A conveyor belt is tightened by two M5 jacking screws, one through each end of the idler's shaft. Each screw pushes against a fixed stop on the side plate. You are designing that stop.

The plate is 4 mm thick and has two 4.5 mm holes, one 8 mm above and one 8 mm below the screw's level. Only their far side can be reached once the stop is on. The screw runs parallel to the plate, 6 mm off its face. It is 40 mm long, with a 4 mm tip, and is turned while under load. The shaft's near side can come within 24 mm of the line through the holes.

Room: 12 mm off the plate's face, 14 mm above the screw's level and 18 below. The belt pushes with up to 230 N per screw. Dry and dusty. We need 800 a year.

The stop takes a steady push close to the plate, with a turning screw tip on it. Steel keeps the tip from digging in, and bright S235 bar, 30 x 12 mm, needs only sawing, milling down to 11.5 mm, drilling, tapping and zinc.

The block is 30 x 26 mm and stands 11.5 mm off the plate, within the 12 allowed. Its 26 mm height leaves 5 mm beyond the centre of each screw hole. Two M4 threads run right through, so the screws enter from the plate's far side.

The push acts 6 mm off the plate: 230 x 6 = 1.4 N m. The block would tip about its far edge, 15 mm from the screws, so they share only 92 N of tension.

The tip turns in a drilled seat, 5.2 mm across and 2 mm deep, which keeps it from wandering. That face is 15 mm from the holes, 9 mm clear of the shaft at its nearest.

CAD program (build123d, mm):

```python
"""Tension block."""

from build123d import *

TENSION = (30, 26, 11.5)
TENSION_SCREWS = 16
JACK_OUT = 6
JACK_SEAT = (5.2, 2)
UP = (Align.CENTER, Align.CENTER, Align.MIN)
DOWN = (Align.CENTER, Align.CENTER, Align.MAX)


def facing(x, y, z, way):
    """A place whose z axis points the given way."""
    return Location(Plane((x, y, z), x_dir=(0, 1, 0) if abs(way[0]) > 0.9 else (1, 0, 0), z_dir=way))


def blind_hole(d, depth):
    """A drilled hole below each current location, with the drill's point."""
    Cylinder(d / 2, depth, align=DOWN, mode=Mode.SUBTRACT)
    with Locations((0, 0, -depth)):
        Cone(0, d / 2, 0.3 * d, align=DOWN, mode=Mode.SUBTRACT)


with BuildPart() as block:
    Box(*TENSION, align=UP)
    with Locations((0, -TENSION_SCREWS / 2), (0, TENSION_SCREWS / 2)):
        Hole(2)  # M4
    with Locations(facing(TENSION[0] / 2, 0, JACK_OUT, (1, 0, 0))):
        blind_hole(*JACK_SEAT)  # the jacking screw's tip turns in here

result = block.part
```
